A model aircraft's servo needs an arm that turns its shaft's rotation into push and pull on a rod of 1 mm wire. Builders want a choice of throws, the longest at 18 mm from the axis. In a jam the rod pushes back with 9.4 N at that radius.

The shaft has 21 straight spline teeth, 4.78 mm over the tips and 4.28 mm at the roots, over the last 2.5 mm before its end. The servo's cover lies 2.8 mm below the shaft's end. A 2 mm screw, 6 mm long under a 3.7 mm head, holds the arm on; its hole in the shaft is 5.7 mm deep. Builders take the arm off and turn it to another tooth. It works outdoors, dry. We need 300,000 a year.

One hub and one tapering arm do the job, injection moulded in PA6. The jam load bends the arm most where it leaves the hub: 9.4 N x 14.7 mm on a section 5.4 x 1.6 mm gives about 18 MPa, well under the 45 MPa at which moist nylon yields.

The hub is 6.6 mm across, which leaves 0.9 mm round the spline. Its socket is 2.4 mm deep with 0.02 mm of play on the radius, so the arm pushes on by hand and the screw clamps it. The hub's roof is 0.9 mm thick; the screw then reaches 5.1 mm into the shaft and stops 0.6 mm short of the hole's end. The hub's underside clears the cover by 0.4 mm.

The arm lies level with the hub's top and narrows from 5.8 mm at the axis to 3.8 at the tip, as the bending moment falls. Five 1.1 mm holes, 2.2 mm apart, give throws from 9.2 to 18 mm.

CAD program (FreeCAD, mm):

```python
"""Horn."""

import FreeCAD as App
import Part
from FreeCAD import Vector
from math import cos, hypot, radians, sin

SPLINE_TEETH, SPLINE_D, SPLINE_ROOT, SPLINE_L = 21, 4.8, 4.3, 2.4  # the 21-tooth micro servo spline
SPLINE_PLAY = 0.02  # a push fit, which the horn screw clamps
HUB_D = 6.6
HUB_H = 3.3
HORN_EDGE = 0.2
ARM_T, ARM_ROOT, ARM_TIP, ARM_L = 1.6, 5.8, 3.8, 18.3  # ARM_L: to the centre of the round tip
REACH, LINK_HOLE, LINK_PITCH, LINK_HOLES = 18.0, 1.1, 2.2, 5
HORN_SCREW_CLEAR = 2.2


def polar(radius, angle, z):
    return Vector(radius * cos(radians(angle)), radius * sin(radians(angle)), z)


def serration(z, first, play=0):
    """The output spline, with a tooth at the angle first."""
    pitch, tip, root = 360 / SPLINE_TEETH, SPLINE_D / 2 + play, SPLINE_ROOT / 2 + play
    corners = [polar(r, first + (k + share) * pitch, z) for k in range(SPLINE_TEETH) for r, share in ((tip, -0.12), (tip, 0.12), (root, 0.4), (root, 0.6))]
    return Part.Face(Part.makePolygon(corners + corners[:1]))


horn = Part.makeCylinder(HUB_D / 2, HUB_H)

flank = [
    Vector(ARM_L, -ARM_TIP / 2, HUB_H),
    Vector(0, -ARM_ROOT / 2, HUB_H),
    Vector(0, ARM_ROOT / 2, HUB_H),
    Vector(ARM_L, ARM_TIP / 2, HUB_H),
]
# the round tip runs tangent into both flanks
setback = ARM_TIP / 2 * (ARM_ROOT - ARM_TIP) / 2 / ARM_L
tip_end = Vector(ARM_L - setback + hypot(ARM_TIP / 2, setback), 0, HUB_H)
tip_arc = Part.Arc(flank[3], tip_end, flank[0]).toShape()
outline = Part.Wire(Part.makePolygon(flank).Edges + [tip_arc])
arm = Part.Face(outline).extrude(Vector(0, 0, -ARM_T))
horn = horn.fuse(arm).removeSplitter()

top_edges = [e for e in horn.Edges if e.CenterOfMass.z > HUB_H - 0.001]
horn = horn.makeFillet(HORN_EDGE, top_edges)

horn = horn.cut(serration(0, 0, SPLINE_PLAY / 2).extrude(Vector(0, 0, SPLINE_L)))
horn = horn.cut(Part.makeCone(SPLINE_D / 2 + 0.1, SPLINE_D / 2 - 0.4, 0.5))
horn = horn.cut(Part.makeCylinder(HORN_SCREW_CLEAR / 2, HUB_H + 2, Vector(0, 0, -1)))
for k in range(LINK_HOLES):
    horn = horn.cut(Part.makeCylinder(LINK_HOLE / 2, HUB_H + 2, Vector(REACH - k * LINK_PITCH, 0, -1)))

result = horn.removeSplitter()
Part.show(result)
```
